Battery sockets need a fixed place on a drone's rear legs, so that the pilot can push a plug in with one hand. Design the bracket.

- The leg is a plain tube of 20 mm diameter and may not be drilled.
- The socket's shell is 16 x 32 mm with 1 mm corner radii, 22 mm long, and has no flange or holes. Its axis runs parallel to the leg.
- Keep the socket's centre 20 to 35 mm from the leg's axis; the leads are cut for that.

The bracket is loaded along the leg at every battery change, as the plug is pushed in and pulled out by hand. It must also be possible to turn it on the leg while it is set up, and to change a socket. It gets wet with spray. Two go on each drone, so 8,000 a year.

Neither tube nor socket offers a hole, so both have to be gripped. The bracket is two slit bands in one piece: a round one for the leg and a rectangular one for the socket, with centres 26 mm apart. Each slit is 1.6 mm wide and is drawn shut by its own screw. The leg's band can thus be loosened to turn the bracket while the socket stays tight.

The slits lie at the two far ends, where a screwdriver reaches them. Between the bands a short 4 mm web keeps them in line.

The walls are 2.4 mm, in plain nylon without glass, which bends as the band closes and doesn't crack. The bands are 14 mm wide, so the socket can't tilt when a plug is pulled askew.

The screws cut their own thread in 2.4 mm pilot holes, and a round boss backs each one. The part is moulded flat, with one stepped pin for each screw hole.

The model, in CadQuery:

```python
"""Plug holder. Two slit bands, each drawn shut by a screw: one round a rear leg, the other round the battery socket."""

import cadquery as cq

DRAFT = 0.6
TAPPING_PILOT = 2.4
BAND_HEAD = 4.5
BAND_LUG = 13
LEG_D = 20
HOLDER_REACH = 26
HOLDER_HALF = 7

QS10 = (16, 32)
HOLDER_WALL = 2.4
HOLDER_SCREWS = [(x, 0) for x in (-16.5, HOLDER_REACH + QS10[0] / 2 + HOLDER_WALL + 4.6)]


def rounded_rect(width, height, radius):
    return cq.Sketch().rect(width, height).vertices().fillet(radius).reset()


first, second = (x for x, _ in HOLDER_SCREWS)
profile = (
    cq.Sketch()
    .circle(LEG_D / 2 + HOLDER_WALL)
    .push([(HOLDER_REACH, 0)])
    .face(rounded_rect(QS10[0] + 2 * HOLDER_WALL, QS10[1] + 2 * HOLDER_WALL, 1 + HOLDER_WALL))
    .reset()
    .push([(HOLDER_REACH / 2 + 2, 0)])
    .rect(HOLDER_REACH - 14, 4)
    .reset()
    .push([(first + 1.2, 0), (second - 1.2, 0)])
    .rect(9, 2 * BAND_HEAD)
    .reset()
    .clean()
    .circle(LEG_D / 2, mode="s")
    .push([(HOLDER_REACH, 0)])
    .face(rounded_rect(*QS10, 1), mode="s")
    .reset()
    .push(HOLDER_SCREWS)
    .rect(16, 1.6, mode="s")
    .reset()
    .clean()
)

holder = (
    cq.Workplane("XY")
    .placeSketch(profile)
    .extrude(HOLDER_HALF, taper=DRAFT)
    .mirror("XY", union=True)
)

# A round boss for each screw's thread
bosses = (
    cq.Workplane("XZ", origin=(0, -3, 0))
    .pushPoints(HOLDER_SCREWS)
    .circle(3)
    .extrude(BAND_LUG - BAND_HEAD - 3)
)

# For a screw across each slit: clear on its head's side, a pilot on the other.
clearance = (
    cq.Workplane("XZ", origin=(0, BAND_HEAD, 0))
    .pushPoints(HOLDER_SCREWS)
    .circle(3.1 / 2)
    .extrude(BAND_HEAD)
)
pilots = (
    cq.Workplane("XZ")
    .pushPoints(HOLDER_SCREWS)
    .circle(TAPPING_PILOT / 2)
    .extrude(BAND_LUG - BAND_HEAD)
)

result = holder.union(bosses).cut(clearance).cut(pilots)
```
